In a sputtering chamber, a turning table is live with RF while its spindle is earthed. This part joins the spindle to the table's insulator and carries an earthed shield.

Heights are from the spindle's upper end.

- Spindle: 39.97 mm outside, 24 mm bore, four M4 threads 13 deep on a 32 mm circle. Its bore holds air; high vacuum surrounds it. It must be fastened from above.
- Stem: copper, 20 mm across, live with RF. It rises through the spindle's bore to the table and must not touch the hub.
- Insulator: 120 mm across, 15 thick, underside at +10, with an O-ring of 56 mm bore in that face. The table lies on top.
- Four M6 screws on a 90 mm circle clamp the table with 4 kN each. Their insulating sleeves, 9.8 mm across, reach down to +4.
- Shield: 304 sheet, 2 mm thick, with a 128 mm hole. It must lie 3.2 mm below the table, too close for a discharge.
- Drive torque: up to 9 N m.
- 20 a year.

The hub must seal, stay concentric and set the shield's gap, so all its faces are turned from one piece of 304. The shield can be welded to it.

A 40 mm bore, 20 deep, fits over the spindle. A groove in it holds an O-ring of 3.5 mm cord, which keeps the spindle's air out of the chamber. Above the bore a 5.5 mm web rests on the spindle's end and takes four M4 screws. Their heads lie in a recess, below the insulator. A 24 mm hole in the web passes the live stem, with 2 mm of air all round. At 9 N m each screw's share is 9 / (4 × 0.016) = 140 N.

The insulator sits on a flat at +10. Round it stands a rim up to +19.8. With the 2 mm shield on the rim and the table at +25, the gap is 3.2 mm.

The flange is 17 mm thick. Each clamp hole is opened to 10 mm for the upper 7 mm, which clears the sleeve's tip by 1 mm. The 10 mm below is M6 thread.

The part in CadQuery (millimetres):

```python
"""Table hub. z = 0 is its lower end, 20 below the spindle's upper end."""

import math
import cadquery as cq

TABLE_T = 28
TABLE_TOP = 1100
HUB_D, HUB_T, HUB_NECK, HUB_BORE_L, HUB_WEB, TABLE_INSULATOR_T = 120, 30, 13, 20, 5.5, 15
SLEEVE_L = 29
TABLE_SEAT = 8
HUB_Z = TABLE_TOP - TABLE_T - TABLE_INSULATOR_T - HUB_T
SPINDLE_D = 40
DARK_SPACE = 3.2


def polar(radius, angle):
    return radius * math.cos(math.radians(angle)), radius * math.sin(math.radians(angle))


def ring_of(count, circle, start=0):
    return [polar(circle / 2, start + 360 * k / count) for k in range(count)]


TABLE_SCREWS = ring_of(4, 90, 45)
HUB_SCREWS = ring_of(4, 32, 45)
SHIELD_Z = TABLE_TOP - TABLE_T - DARK_SPACE - 2

rim, web = SHIELD_Z - HUB_Z, HUB_BORE_L + HUB_WEB
hub = (
    cq.Workplane("XZ")
    .polyline([
        (SPINDLE_D / 2, 0), (32, 0), (32, HUB_NECK), (HUB_D / 2 + 8, HUB_NECK), (HUB_D / 2 + 8, rim),
        (HUB_D / 2 + 0.2, rim), (HUB_D / 2 + 0.2, HUB_T), (22, HUB_T), (22, web),
        (12, web), (12, HUB_BORE_L), (SPINDLE_D / 2, HUB_BORE_L),
    ])
    .close()
    .revolve(360, (0, 0), (0, 1))
)
hub = hub.cut(cq.Workplane("XY", origin=(0, 0, 7.7)).circle(45.6 / 2).extrude(12.3 - 7.7))
hub = (
    hub.copyWorkplane(cq.Workplane("XY", origin=(0, 0, HUB_T)))
    .pushPoints(TABLE_SCREWS)
    .cboreHole(6, 10, SLEEVE_L + 1 - TABLE_INSULATOR_T - TABLE_SEAT)
)
hub = (
    hub.copyWorkplane(cq.Workplane("XY", origin=(0, 0, web)))
    .pushPoints(HUB_SCREWS)
    .hole(4.5)
)

result = hub
```
